Six of these stops keep a battery pack from sliding about on a robot's aluminium floor, so 30 are needed a year. The pack is 194 x 72 x 112 mm high, weighs 2.2 kg, has edges rounded to 6 mm and varies a little in size from one to the next. Each stop is held by two M3 screws, 16 mm apart, in threads 13.3 mm out from the pack's face, and in a bump one stop alone may have to take 65 N. It works indoors and must not cut the pack's thin plastic wrap.

A plain angle does this: a foot for the screws and an upright face against the pack. It is 30 mm long and 20 high, which puts most of the face above the pack's rounded lower edge.

I print it in PETG, which is kind to the wrap and insulates. Sharp top and end edges on the upright face could still cut the wrap where the pack rubs on them, so these edges are rounded to 1 mm. It stands on its end in the printer, so each layer runs round the angle and bending does not pull layers apart.

Both legs are 4 mm thick, with a 2 mm bevel in the corner. With 65 N at the top of the flat face, just under the rounding and 13 mm above the bevel, the upright sees 65 x 13 / (30 x 4² / 6) = 11 MPa, about a quarter of the plastic's strength. The foot sees more where the slots narrow it, with the load 17 mm above its middle: 65 x 17 / ((30 - 2 x 3.4) x 4² / 6) = 18 MPa, about two fifths of that strength, which still holds.

The screw holes are slots that let the stop move 1 mm towards the pack or away from it, so each stop is pushed up to the pack it gets and then tightened.

CAD program (CadQuery, mm):

```python
"""Battery block. An angle whose upright face, at y = 0, holds the pack."""

import cadquery as cq

CLEARANCE = {3: 3.4, 4: 4.5, 5: 5.5, 6: 6.6}  # ISO 273 medium
BLOCK_L = 30
BLOCK_W = 20
BLOCK_H = 20
BLOCK_T = 4
BLOCK_EDGE_R = 1  # keeps the upright face from cutting the pack's wrap
BLOCK_HOLES, BLOCK_SETTING = [(-8, -13), (8, -13)], 2  # slots let each block be set to the pack

block = (
    cq.Workplane("YZ")
    .polyline([
        (0, 0),
        (0, BLOCK_H),
        (-BLOCK_T, BLOCK_H),
        (-BLOCK_T, BLOCK_T + 2),
        (-BLOCK_T - 2, BLOCK_T),
        (-BLOCK_W, BLOCK_T),
        (-BLOCK_W, 0),
    ])
    .close()
    .extrude(BLOCK_L / 2, both=True)
)

slots = (
    cq.Workplane("XY")
    .pushPoints(BLOCK_HOLES)
    .slot2D(BLOCK_SETTING + CLEARANCE[3], CLEARANCE[3], 90)
    .extrude(BLOCK_T)
)
block = block.cut(slots)

# top and end edges of the upright face; its lowest edge lies on the deck
block = block.faces(">Y").edges("not <Z").fillet(BLOCK_EDGE_R)

result = block
```
